This part closes the oil tank in an ironworker's base and carries the hydraulic power unit. Positions (x, y) in mm from the machine's middle, y to the rear; z from the floor.
- Upper face z 213; meets bulkhead x -382, end plate x 910 and walls y ±384, oil-tight.
- Service cover with gasket, 300 x 200, centred at (130, -240): M8 screws at x -7, 130, 267 and y -327, -153. A strainer, 64 across, hangs from it at (228, -226).
- Return filter at (-163, -200): body 83, flange 101, two M8 screws 57.5 in front and behind.
- Valve block, 28 kg: M8 screws at (-120, 58.5) and (40, 58.5).
- Pump set, 57 kg, on two welded bars, 120 x 50, centred at (355, -305) and (355, -35).
- The M8 screws enter at least 8.
- Mineral oil below. 300 a year.

Cover, filter, valve block and pump bars all bolt or weld to this one plate, so I make it flat, of S235, laser cut and then tapped. It measures 1,292 x 768 x 8 mm and is welded in along all four edges.

At 8 mm the M8 screws find 6.4 turns in the plate itself, and no bosses have to be welded on. The threads run through into the tank, so the screws are fitted with sealant.

The service opening is 270 x 144 mm. Under the cover that leaves a 28 mm rim along the sides, where the screws are, and 15 mm at the ends for the gasket. The strainer goes in with the cover and passes the opening's right edge with 5 mm to spare.

The filter's hole is 89 mm: 3 mm of play round the body, with 6 mm of flange bearing all round.

The part in FreeCAD (millimetres):

```python
"""Tank top. z = 0 is its upper face, 213 above the floor; x and y run from the machine's middle."""

import FreeCAD as App
import Part
from FreeCAD import Vector

SIDES = (-1, 1)  # front and rear, or left and right
BASE_X = 930
END_T = 20
WALL_T = 6
INNER_X = BASE_X - END_T
WALL_Y = 390
INNER_Y = WALL_Y - WALL_T
BULKHEAD_X = -388
TANK_TOP_T = 8
PIPE_Y = 105
BANJO_H = 28
MANIFOLD_L = 380
MANIFOLD_W = 65
MANIFOLD = (-40, PIPE_Y - BANJO_H / 2 - MANIFOLD_W / 2)
MANIFOLD_BOLT_X = (-80, 80)
FILTER_REACH = 67
FILTER_BOLTS = 115
FILTER = (MANIFOLD[0] - MANIFOLD_L / 2 + FILTER_REACH, -200)
TANK_COVER = (130, -240)
TANK_OPENING_SIZE = (270, 144, 15)
TANK_COVER_SCREWS = [(x, s * 87) for x in (-137, 0, 137) for s in SIDES]


def block(x0, x1, y0, y1, z0, z1):
    return Part.makeBox(x1 - x0, y1 - y0, z1 - z0, Vector(x0, y0, z0))


def drill(points, diameter, depth):
    """Cylinders to cut, from z = 0 down."""
    return [Part.makeCylinder(diameter / 2, depth, Vector(px, py, -depth)) for px, py in points]


x, y = TANK_COVER
length, width, radius = TANK_OPENING_SIZE
opening = block(x - length / 2, x + length / 2, y - width / 2, y + width / 2, -TANK_TOP_T, 0)
corners = [e for e in opening.Edges if e.BoundBox.ZLength > TANK_TOP_T / 2]
opening = opening.makeFillet(radius, corners)

cuts = [opening]
cuts += drill([(x + u, y + v) for u, v in TANK_COVER_SCREWS], 8, TANK_TOP_T)
cuts += drill([FILTER], 89, TANK_TOP_T)
cuts += drill([(FILTER[0], FILTER[1] + s * FILTER_BOLTS / 2) for s in SIDES], 8, TANK_TOP_T)
cuts += drill([(MANIFOLD[0] + u, MANIFOLD[1]) for u in MANIFOLD_BOLT_X], 8, TANK_TOP_T)

top = block(BULKHEAD_X + WALL_T, INNER_X, -INNER_Y, INNER_Y, -TANK_TOP_T, 0)
result = top.cut(cuts)
Part.show(result)
```
